We need a fixed sleeve that ties a spring-loaded thumbscrew to a tray's faceplate. Measure z outwards from the faceplate's front, in mm.

The stainless plate is 1 thick, with a 4.4 hole countersunk to 5.2 at 90° from behind; nothing may stand proud there. An M3 screw passes through and must float 0.3 each way. Its return spring, 4.1 outside and 3.3 inside, rests in the sleeve at z = 0.8. When screwed home, the screw's 6.0 collar bears on the sleeve at z = 6.

The knob slides outside, with a bore of 6.6 and an inward lip of 5.6. The lip must catch at z = 5.3 when the knob is pulled, and pass freely along the sleeve for 4 mm inwards. The pull is 50 N, indoors and dry. 20,000 sleeves a year.

The sleeve must be formed into the plate yet carry the full pull, so I turn it from ductile C10C steel and nickel-plate it. Its 4.3 shank fits the 4.4 hole and is flared into the countersink, flush behind. The shank's wall is 0.35: 50 N over 4.3 mm² is about 11.5 MPa.

The body is 5.0 across, which gives a shoulder on the plate and 0.3 of float inside the knob's lip. A flange 6.0 across, from z = 5.3 to 6, catches the lip and also takes the screw's collar.

Inside, a 3.6 bore lets the M3 thread float 0.3. From z = 0.8 it opens to 4.3, so the spring has 0.1 all round and a ledge to stand on.

The part in CadQuery (millimetres):

```python
"""Ferrule. Its shank is flared into the faceplate's countersink."""

import cadquery as cq

SHEET = 1
FERRULE_HOLE = 4.4
SINK_D = 5.2
THREAD = 3
FLOAT = 0.3  # each way, in bore, lip and flange, so that the screw finds the bay's thread
FERRULE_D, FERRULE_L = 5, 6
FERRULE_BORE, FERRULE_SHANK, SHANK_L, SHANK_LEAD, FLARE_IN = THREAD + 2 * FLOAT, FERRULE_HOLE - 0.1, 1.2, 0.15, 0.35
FLANGE_D, FLANGE_Z, SPRING_BORE, LEDGE_Z = 6, 5.3, 4.3, 0.8
flared = True

shank, bore, flare = FERRULE_SHANK / 2, FERRULE_BORE / 2, (SINK_D - FERRULE_SHANK) / 2
straight = [(bore, -SHANK_L), (shank - SHANK_LEAD, -SHANK_L), (shank, SHANK_LEAD - SHANK_L)]
end = [(bore, FLARE_IN - SHEET), (bore + FLARE_IN, -SHEET), (SINK_D / 2, -SHEET), (shank, flare - SHEET)] if flared else straight
ferrule = (
    cq.Workplane("XZ")
    .polyline([*end, (shank, 0), (FERRULE_D / 2, 0), (FERRULE_D / 2, FLANGE_Z), (FLANGE_D / 2, FLANGE_Z),
               (FLANGE_D / 2, FERRULE_L), (SPRING_BORE / 2, FERRULE_L), (SPRING_BORE / 2, LEDGE_Z), (bore, LEDGE_Z)])
    .close()
    .revolve(360, (0, 0, 0), (0, 1, 0))
)

result = ferrule
```
